- Drives the toothed belt of a linear unit from a coupling hub on one end.
- Belt: 5 mm round-tooth pitch, 25 mm wide; its pitch line must run 24.7 mm from the axis.
- Torque 22 N m, up to 2,000 rpm, radial pull up to 2,400 N.
- Two ball bearings, 35 x 55 x 10 mm, have their inner faces 14.5 mm either side of the middle. Between them and the teeth go a 1 mm flange disc with a 35.2 mm bore and a 0.5 mm shim.
- It is fitted from the side through the 55 mm bearing bore.
- The hub sits 27 mm from the middle. It has a 12 mm spigot 2.5 mm long, two M6 screws 24 mm apart, and a 4 mm dowel, 10 mm long, 12 mm from the axis and square to the screws.
- 5 to 40 °C, dust; 500 a year.

A pitch radius of 24.7 mm at 5 mm pitch means 31 teeth: 31 x 5 / 2π = 24.67 mm. Toothed bar in 6061-T6 comes with the grooves already cut, so I saw it, turn both ends and hard anodise it against wear by the belt.

The toothed part is 26 mm wide and 48.2 mm in diameter, which passes the 55 mm bore. The flanges are separate and follow once it is in the loop.

Both journals are 35 mm to m5, a tight fit, since the inner rings turn under a belt pull that stands still, and would creep on a loose seat. Aluminium shrinks more than the bearing ring when cold: from 20 to 5 °C that takes 0.006 mm of the grip, which is at least 0.009 mm. The 2,400 N puts 1,200 N on each journal. On the 6.5 mm from bearing to teeth that is 7.8 N m, about 2 MPa in the 35 mm section with its 12 mm bore.

The hub's spigot centres in that bore. If the dowel took all the torque alone, 22 / 0.012 = 1,830 N on 4 x 5 mm would press the aluminium with 92 MPa, which 6061-T6 stands.

The part in build123d (millimetres):

```python
"""Pulley."""

import itertools
import math
from build123d import *

UP = (0, 0, 1)
BELOW = (Align.CENTER, Align.CENTER, Align.MAX)


def both(*values):
    return [side * value for value in values for side in (-1, 1)]


def grid(*axes):
    return list(itertools.product(*[axis if isinstance(axis, (list, tuple)) else [axis] for axis in axes]))


def row(count, pitch):
    return [(k - (count - 1) / 2) * pitch for k in range(count)]


PITCH = {2: 0.4, 2.5: 0.45, 3: 0.5, 4: 0.7, 5: 0.8, 6: 1}  # ISO 261 coarse threads
COUNTERBORE = {3: 6, 4: 7.5, 5: 9.5, 6: 10.5}  # for ISO 4762 heads
RUN_OUT = 3  # pitches drilled beyond a blind thread
LEAD_IN = 0.5  # chamfer on bores, spigots and shaft ends
DOWEL_GRIP = 0.015  # P7, in the piece that keeps the pin
HUB_DOWEL = (4, 10)


class Belt:
    """Size 60 unit with a toothed belt."""

    at, turn = (84, -232, 0), -5
    carriage = 42
    # body
    width, height, length = 60, 60, 366
    corners = (1, 2)  # lower and upper radius
    slots = [(11, 6, 1.8, 5)]  # height, mouth, lip, and the thread of its square nuts
    opening = 20
    recess = (11.5, 20.5, 1)  # from, to and depth of the channel beside the opening
    room = [(19, 19, 1), (19, 47), (21, 47), (21, 57.2, 1), (opening / 2, 57.2)]  # half the inside
    chambers = [(24.5, 28.5, 7, 18), (25.5, 52, 5, 10), (0, 5.9, 28, 6.8), (19.5, 6, 6, 7)]  # y, z, width, height; the belt returns in the middle one
    ports = grid(both(22.5), 42) + grid(both(19), 14.5)
    port_screw, port_depth = (4, 16), 14
    body_dowels, body_dowel = grid(both(10), 14), (4, 12)
    strip_w = 31
    # guide, size 15
    seat, rail_l = 18, 360
    rail = (15, 15, 11)  # width, height, waist
    rail_hole, rail_screw = (4.5, 7.5, 5.3), (4, 16)
    rail_xs = row(6, 60)
    bar, bar_nose, bar_top = (10, 4), (4, 0), 16  # width and height of the threaded bar, and of its part in the slot's mouth
    block = dict(height=24, gap=4.3, width=34, body=34, flange=7, length=61.4, steel=39.4)
    block_x, block_holes, block_screw = 36, (26, 26), (4, 8)
    # carriage core
    foot_z = seat + block["height"]
    core_l, foot_w, foot_top = 114, 36.4, 48
    datum_h = 2  # both guide blocks are pushed against this edge while their screws are tightened
    tower_l, neck_w = 50, 17
    wing_w, wing_z, mount_z = 50, 60.8, 66.5
    crest_w, crest_z, pad_t, peg_y = 32.4, 65.5, 1.5, 12.5
    mounts, mount_screw, mount_seat = grid(both(5, 21), both(20)), (3, 8), 69.3
    top_dowels, top_dowel = [(-12, -20), (12, 20)], (3, 8)
    # carriage top and covers
    top_l, top_z, skirt_z = 174, 77, 62.5
    top_corner, tongue, tongue_r = 1, 8, 1.5  # the tongue laps over each end cover, between the slots
    top_slot_y, top_slot = 20, (6.2, 1.5, 9.8, 4.6)  # mouth, lip, chamber, depth
    groove_z, groove = 69.5, (3, 2.2)
    passage_w, passage_z = 32.4, 71
    ramp = (10, 82)  # the strip bends down over the slide pad's crown, and meets the magnets under the deflectors
    deflector, deflector_t = (25, 85), 6
    deflector_xs, deflector_y, deflector_screw = (30, 59), 12.5, (2, 10)
    cover_l, cover_nose, cover_chin = 22, (4, 2), 1.2
    cover_slot_z = 73.5
    cover_recess = (28.4, 74)  # width and floor between the ledges under the tongue
    cover_holes, cover_screw, cover_grip = grid(both(20), groove_z), (3, 12), 6
    cover_pockets = [(7.6, 13.2, 64.8, 74.8, 73.6, 19.8), (26.5, 3, 66.5, 74.8, 73.6, 19.8)]  # y, width, floor, roof at the mouth and at the end, depth
    cover_wall = 2.2
    wiper_y, wiper_w, wiper_short = 27.5, 2, 4
    wiper_squeeze = 0.5  # the felt is so much higher than its room
    nipple_xs, nipple_thread, nipple_hexagon, nipple_pad = (11,), 4, 5.5, (8.5, 2.5)  # the pad takes a nut driver
    inlet_y, grease_d, grease_z, grease_depth, grease_plug = -19.5, 2.05, 63.3, 26.5, (2.5, 3)
    # end housings
    end_l, end_h = 72, 66
    axis_z = 30.5
    notches = (10,)  # their length, for each slot; the square nuts go in there
    buffer, buffer_places = (12.5, 20, 4, 10), grid(both(9.5), 40.5)  # diameter, length, thread, stud
    motor_thread, motor_depth = 5, 9
    pull_holes, pull_screw, pull_sink, pull_bore = grid(both(12.5), 59.5), (3, 20), 5, COUNTERBORE[3]
    clamp_x, clamp_ys, clamp_floor = 27, both(8), 3
    grip_l, take_up = 10, 3  # the length of strip that is clamped, and the travel left in its clamp
    plate, plate_holes, clamp_screw = (strip_w, 2), clamp_ys, (2.5, 5)  # it lies on the strip
    hub_d, hub_circle, hub_screw, hub_pilot = 42, 24, (6, 14), 12
    travel, reserve = 65, 5  # each way from the middle to the buffers, and what a working stroke leaves of it
    thrust, torque, payload = 800, 22, 25  # N, N m, kg; at full thrust two buffers give about 4 of their 8 mm, and a metal stop follows them


BELT_PITCH = 5
BELT_LAND = 0.57
TEETH = 31  # 155 mm a turn
FEED = TEETH * BELT_PITCH
PITCH_R = FEED / (2 * math.pi)
PULLEY_D = 2 * (PITCH_R - BELT_LAND)
PULLEY_W, PULLEY_L = 26, 54
GROOVE_D, GROOVE_H, TIP_R = 3.1, 2.16, 0.48  # HTD 5M pulley bar
GROOVE_R = PULLEY_D / 2 - GROOVE_H + GROOVE_D / 2
PULLEY_THREAD = 13  # depth for the hub screws
PULLEY_BEARING = (35, 55, 10)  # 6907 C3
JOURNAL_D = PULLEY_BEARING[0] + 0.015  # m5


def places(way, points):
    """A location at each point, with z along way."""
    return [Plane(origin=point, z_dir=way).location for point in points]


def on(way, points):
    """The points of a face that looks along way."""
    return Locations(*places(way, points))


def core_d(size):
    return round(size - PITCH[size], 2)


def hole(d, depth):
    Cylinder(d / 2, depth, align=BELOW, mode=Mode.SUBTRACT)


def lead_in(d, size=LEAD_IN):
    Cone(d / 2, d / 2 + size, size, align=BELOW, mode=Mode.SUBTRACT)


def tapped(size, depth):
    hole(size, depth)
    hole(core_d(size), depth + RUN_OUT * PITCH[size])


def dowel_depth(dowel):
    return dowel[1] / 2 + 1


def hub_holes(u):
    """A hub's two screws and its dowel."""
    return grid(both(u.hub_circle / 2), 0), (0, -u.hub_circle / 2)


def pulley_section():
    """The toothed bar from which the pulley is turned."""
    with BuildSketch() as section:
        Circle(PULLEY_D / 2)
        with PolarLocations(GROOVE_R, TEETH):
            Circle(GROOVE_D / 2, mode=Mode.SUBTRACT)
        fillet(section.vertices().filter_by(lambda v: math.hypot(v.X, v.Y) > PULLEY_D / 2 - TIP_R / 2), TIP_R)
    return section.sketch


u, end = Belt, PULLEY_L / 2
screws, dowel = hub_holes(u)
with BuildPart() as pulley:
    Cylinder(JOURNAL_D / 2, PULLEY_L)
    chamfer(pulley.edges().filter_by(GeomType.CIRCLE), LEAD_IN)
    extrude(pulley_section(), amount=PULLEY_W / 2, both=True)
    for side in (-1, 1):
        with on((0, 0, side), [(0, 0, side * end)]):
            hole(u.hub_pilot, end)
            lead_in(u.hub_pilot)
    with on(UP, [(x, y, end) for x, y in screws]):
        tapped(u.hub_screw[0], PULLEY_THREAD)
    with on(UP, [(*dowel, end)]):
        hole(HUB_DOWEL[0] - DOWEL_GRIP, dowel_depth(HUB_DOWEL))

result = pulley.part
```
